Between a rotor hub and each blade grip, something must carry the squeeze from a rubber ring to a ball bearing. That is this part: two per helicopter, 80 a year.

Measure outward from the hub's end face along a 10 mm steel spindle. The rubber ring, 10 mm inside and 18 mm outside, sits in the hub and would stand 0.8 mm proud if left free. Pressed flush, it pushes with roughly 100 N. The bearing starts at 1.5 mm. Its inner ring is 12.9 mm across and stays with the spindle; its outer ring, from 13 mm up, rocks with the blade and must not be touched. The grip starts at 2 mm.

The spindle rocks slightly in the rubber. Rain gets in.

The two neighbours want different diameters: the rubber a broad face, the bearing a narrow one. So the spacer is a small stepped ring, turned and parted off.

Its flange is 16 mm across and 1 mm thick. It covers most of the rubber, yet stays 1 mm inside the edge of the rubber's 18 mm seat, so it can rock with the spindle. The pressure is about 100 N / 120 mm² = 0.8 MPa, which rubber bears.

The step beyond is 12.8 mm across and 0.5 mm high. It touches only the bearing's inner ring, and holds the flange 0.5 mm off the outer ring that rocks. Together they fill the 1.5 mm gap.

The bore is 10.1 mm, to slip over the spindle. Phosphor bronze doesn't rust, and it can rub on the steel spindle without seizing.

The model, in CadQuery:

```python
"""Grip spacer."""

import cadquery as cq

# the turned section, as (radius, z) corners
result = (
    cq.Workplane("XZ")
    .polyline([(5.05, 0), (8, 0), (8, 1), (6.4, 1), (6.4, 1.5), (5.05, 1.5)])
    .close()
    .revolve(360, (0, 0, 0), (0, 1, 0))
)
```
